A wall-mounted electrical panel in a public corridor needs a door that lies flush in its front.

- The opening is 254 x 890 mm with 7 mm corners, in a front 2 mm thick. Ledges behind the opening stop the door.
- Measured from the door's middle, a lock with a mouth of 22 x 52 mm shows through at x = -83, at mid-height.
- Two hinge leaves are fixed to the back. Their pads are 41 mm high and run from x = 108 to 118.5, at 346 mm above and below the middle.
- Two circuit cards of 120 x 172 mm hang on the back.
- No fastener may show from outside.
- A 50 N push on the free edge of the open door must not bend it.
- Indoors, dry, up to 40 °C.
- 3,000 a year.

The door must look like part of the front, so it is a flat plate of the same 2 mm thickness. Its ledges already stop it, and it needs no folded edge.

It measures 251 x 887 mm, which leaves a 1.5 mm gap all round. Its corners have a radius of 5.5 mm, 1.5 less than the opening's, so the gap stays even there. The only cut-out is the lock's, 22 x 52 mm. The fixings for hinges, lock and cards are welded to the back, so no other hole is needed.

Laser cutting suits a flat outline at 3,000 a year, and DC01 welds and coats well. The door weighs 251 × 887 × 2 × 7.85×10⁻⁶ = 3.5 kg.

The push is the weak point. At a pad's toe it gives 50 × 233/2 = 5,800 N mm. If only the 41 mm beside the pad carried this, the stress would be 213 MPa; the sheet above and below must share it, which a test has to confirm.

CAD program (FreeCAD, mm):

```python
"""Door."""

import FreeCAD as App
import Part
from FreeCAD import Vector

CORNER_R = 1
TRIM_T = 2
OPENING_W, OPENING_H, OPENING_R = 254, 890, 7
DOOR_GAP = 1.5
LOCK_X, LOCK_W, LOCK_H = -83, 22, 52


def rounded_plate(width, height, radius, x=0):
    """Plate centred on (x, 0), standing on z = 0, with rounded corners."""
    plate = Part.makeBox(width, height, TRIM_T, Vector(x - width / 2, -height / 2, 0))
    corners = [e for e in plate.Edges if e.BoundBox.ZLength > TRIM_T / 2]
    return plate.makeFillet(radius, corners)


door = rounded_plate(OPENING_W - 2 * DOOR_GAP, OPENING_H - 2 * DOOR_GAP, OPENING_R - DOOR_GAP)
lock = rounded_plate(LOCK_W, LOCK_H, CORNER_R, LOCK_X)

result = door.cut(lock)
Part.show(result)
```
